Needed 4,000 times a year, this end shield bolts a servo motor to its machine and holds the front bearing, under 704 N radially and 19.8 N m of reaction torque, in coolant mist at IP65. Taking the mounting face as zero and counting rearward, the machine offers a 95 mm spigot bore for a 3 mm high spigot and four bolts for 9 mm holes on a 130 mm circle; the motor's housing has a 98 mm bore, its face at 10 and M6 threads at ±51 by ±33 mm, whose screw heads, 10 mm across and 6 high, may not touch the machine. The bearing, 47 mm outside, lies from 11.5 to 25.5 and is clamped from behind by a 72 mm plate with four M4 screws on a 60 mm circle, and a 40 x 7 mm lip seal sits ahead of it.

Web, hub and ribs suit a casting. At this volume I choose a gravity die in A356, with drafted walls, and turn the faces that fit something.

- The flange is 10 mm thick and 115 mm square. Counterbores 6.2 mm deep sink the screw heads 0.2 mm below the mounting face.
- A 4.5 mm web joins spigot and hub, and eight 4 mm ribs in the front recess stiffen it against the bearing's load.
- The bearing's bore ends at 25.35, so the outer ring stands 0.15 mm proud and the plate really clamps it. A 2 mm shoulder parts bearing and seal.
- Four cast bosses give the M4 threads their length. They run right through, so their screws need sealing with thread locker.
- The 98 mm pilot carries a groove for an O-ring of 1.5 mm cord.

The part in CadQuery (millimetres):

```python
"""Front shield."""

from math import radians, tan
import cadquery as cq

LEAD_IN = 0.5
PILOT_PLAY = 0.02
CLEARANCE = {2: 2.2, 2.5: 2.9, 3: 3.4, 4: 4.5, 6: 6.6}
CAST_DRAFT, CAST_STOCK, CAST_FILLET = 2, 1, 1.5  # gravity die castings
DIE_DRAFT = 1
FRAME, FLANGE_T, FLANGE_CORNER = 115, 10, 14
SPIGOT_D, SPIGOT_H = 95, 3
MOUNT_CIRCLE, MOUNT_HOLE = 130, 9
RECESS_D, RECESS_AT = 85, 7.5
PAD_ARC, PAD_H = 30, 1
NOSE_D, NOSE_AT = 45, 2.5
RIBS, RIB_W, RIB_AT = 8, 4, 4
SEAL_D, SEAL_W, SEAL_STOP_D = 40, 7, 37
FRONT_WEB, FRONT_HUB_D = 4.5, 56
FRONT_BEARING = (20, 47, 14, 28.6)  # 6204: bore, outside, width, inner ring
FRONT_BEARING_AT = 11.5
RETAINER_AT = FRONT_BEARING_AT + FRONT_BEARING[2]
HUB_END_AT = RETAINER_AT - 0.15  # the outer ring stands proud, so that the retainer nips it
RETAINER_CIRCLE, RETAINER_ANGLE = 60, 22.5
BOSS_D = 10
FRONT_PILOT_D = 98
PILOT_L = 5
PILOT_WALL = 4
GLAND_W = 2.1
GLAND_DEPTH = 1.15
GLAND_LAND = 1.3
PORT_X = 51
PORT_Y = 33
HEAD_BORE_D, HEAD_BORE_DEPTH = 11, 6.2
AXIS = (0, 0, 0), (0, 0, 1)


def lean(depth, angle=CAST_DRAFT):
    """What a drafted wall gains over its depth."""
    return depth * tan(radians(angle))


def outline(corners):
    """A sketch through corners (u, v), or (u, v, radius) where one is rounded."""
    points = [c[:2] for c in corners]
    sketch = cq.Sketch().polygon([*points, points[0]])
    for u, v, radius in (c for c in corners if len(c) == 3):
        sketch = sketch.reset().vertices(cq.selectors.NearestToPointSelector((u, v, 0))).fillet(radius)
    return sketch.reset()


def revolved(corners, angle=360):
    """A round piece from its half section (radius, z)."""
    return cq.Workplane("XZ").placeSketch(outline(corners)).revolve(angle, (0, 0, 0), (0, 1, 0))


def pilot_profile(diameter, root, tip, play=PILOT_PLAY):
    """A pilot from its shoulder to its tip, with the O-ring gland and the lead-in."""
    r, way = (diameter - play) / 2, 1 if tip > root else -1
    near, far = root + way * GLAND_LAND, root + way * (GLAND_LAND + GLAND_W)
    floor = diameter / 2 - GLAND_DEPTH
    return [(r, root), (r, near), (floor, near), (floor, far), (r, far), (r, tip - way * LEAD_IN), (r - LEAD_IN, tip)]


def front_shield_casting():
    """The front shield as it leaves the die, which parts at the back of the flange."""
    s, f = CAST_STOCK, CAST_FILLET
    web_back, parting, pilot_end = RECESS_AT + FRONT_WEB, FLANGE_T + s, FLANGE_T + PILOT_L + s
    pilot_in, seat, throat = FRONT_PILOT_D / 2 - PILOT_WALL, FRONT_BEARING[1] / 2 - s, SEAL_STOP_D / 2 - s
    hub_h, recess_h, rim = HUB_END_AT + s - web_back, RECESS_AT + SPIGOT_H + s, FRONT_PILOT_D / 2 + PILOT_WALL
    casting = (
        cq.Workplane(cq.Plane((0, 0, parting), (1, 0, 0), (0, 0, -1)))
        .placeSketch(cq.Sketch().rect(FRAME, FRAME).vertices().fillet(FLANGE_CORNER).reset())
        .extrude(FLANGE_T + 2 * s, taper=DIE_DRAFT)
        .cut(cq.Workplane("XY").cylinder(4 * FLANGE_T, SPIGOT_D / 2 - s))
    )
    # Spigot, web, pilot and bearing hub
    casting = casting.union(revolved([
        (throat, NOSE_AT - s), (NOSE_D / 2, NOSE_AT - s), (NOSE_D / 2 + lean(RECESS_AT), RECESS_AT, f),
        (RECESS_D / 2 - lean(recess_h), RECESS_AT, f), (RECESS_D / 2, -SPIGOT_H - s), (SPIGOT_D / 2 + s, -SPIGOT_H - s),
        (SPIGOT_D / 2 + s + lean(SPIGOT_H), -s, f), (rim, -s), (rim, parting), (FRONT_PILOT_D / 2 + s + lean(PILOT_L), parting, f),
        (FRONT_PILOT_D / 2 + s, pilot_end),
        (pilot_in, pilot_end), (pilot_in - lean(PILOT_L), web_back, f), (FRONT_HUB_D / 2 + lean(hub_h), web_back, f),
        (FRONT_HUB_D / 2, HUB_END_AT + s), (seat, HUB_END_AT + s), (seat - lean(hub_h), FRONT_BEARING_AT + s, f),
        (throat - lean(FLANGE_T), FRONT_BEARING_AT + s)]))
    # Ribs from the hub to the spigot
    foot = RIB_W / 2 + lean(RECESS_AT - RIB_AT, 8)
    flank = [(RIB_W / 2, RIB_AT, 1), (foot, RECESS_AT + 0.05, f), (foot + f, RECESS_AT + 0.05), (foot + f, RECESS_AT + s)]
    rib = (
        cq.Workplane("YZ", origin=(NOSE_D / 2 - s, 0, 0))
        .placeSketch(outline([(-u, *rest) for u, *rest in flank[::-1]] + flank))
        .extrude((RECESS_D - NOSE_D) / 2 + 2 * s)
    )
    for i in range(RIBS):
        casting = casting.union(rib.rotate(*AXIS, i * 360 / RIBS))
    # Ejector pads inside the spigot
    face = RECESS_D / 2 - PAD_H
    pad = revolved([(face, -SPIGOT_H - s), (pilot_in, -SPIGOT_H - s), (pilot_in, RECESS_AT + s),
                    (face - lean(recess_h, 5), RECESS_AT + s)], PAD_ARC)
    for i in range(4):
        casting = casting.union(pad.rotate(*AXIS, i * 90 - PAD_ARC / 2))
    # Bosses for the retainer's screws
    boss = cq.Solid.makeCone(BOSS_D / 2 + lean(hub_h), BOSS_D / 2, hub_h)
    return casting.union(
        cq.Workplane("XY", origin=(0, 0, web_back))
        .polarArray(RETAINER_CIRCLE / 2, RETAINER_ANGLE, 360, 4)
        .eachpoint(lambda loc: boss.moved(loc), useLocalCoordinates=True)
    )


SPIGOT_PROFILE = [(SPIGOT_D / 2 - LEAD_IN, -SPIGOT_H), (SPIGOT_D / 2, LEAD_IN - SPIGOT_H), (SPIGOT_D / 2, 0)]
SEAL_SEAT_PROFILE = [(SEAL_D / 2 + LEAD_IN, NOSE_AT), (SEAL_D / 2, NOSE_AT + 2 * LEAD_IN), (SEAL_D / 2, NOSE_AT + SEAL_W),
                     (SEAL_STOP_D / 2, NOSE_AT + SEAL_W)]
FRONT_SEAT_PROFILE = [(FRONT_BEARING[1] / 2 + LEAD_IN, HUB_END_AT), (FRONT_BEARING[1] / 2, HUB_END_AT - LEAD_IN),
                      (FRONT_BEARING[1] / 2, FRONT_BEARING_AT), (SEAL_STOP_D / 2, FRONT_BEARING_AT)]
FRONT_PILOT_PROFILE = pilot_profile(FRONT_PILOT_D, FLANGE_T, FLANGE_T + PILOT_L)

before, behind, between = -2 * SPIGOT_H, RETAINER_AT + 3, RECESS_D / 2 - 3
shield = front_shield_casting().cut(revolved([
    (0, before), (FRAME, before), (FRAME, 0), *SPIGOT_PROFILE[::-1], (between, -SPIGOT_H), (between, NOSE_AT),
    *SEAL_SEAT_PROFILE, *FRONT_SEAT_PROFILE[::-1], (between, HUB_END_AT), (between, FLANGE_T + PILOT_L),
    *FRONT_PILOT_PROFILE[::-1], (FRAME, FLANGE_T), (FRAME, behind), (0, behind)]))
shield = (
    shield.copyWorkplane(cq.Workplane("XY", origin=(0, 0, behind)))
    .polarArray(MOUNT_CIRCLE / 2, 45, 360, 4)
    .hole(MOUNT_HOLE)
    .polarArray(RETAINER_CIRCLE / 2, RETAINER_ANGLE, 360, 4)
    .hole(4)
    .copyWorkplane(cq.Workplane(cq.Plane((0, 0, 0), (1, 0, 0), (0, 0, -1))))
    .rarray(2 * PORT_X, 2 * PORT_Y, 2, 2)
    .cboreHole(CLEARANCE[6], HEAD_BORE_D, HEAD_BORE_DEPTH)
)

result = shield
```
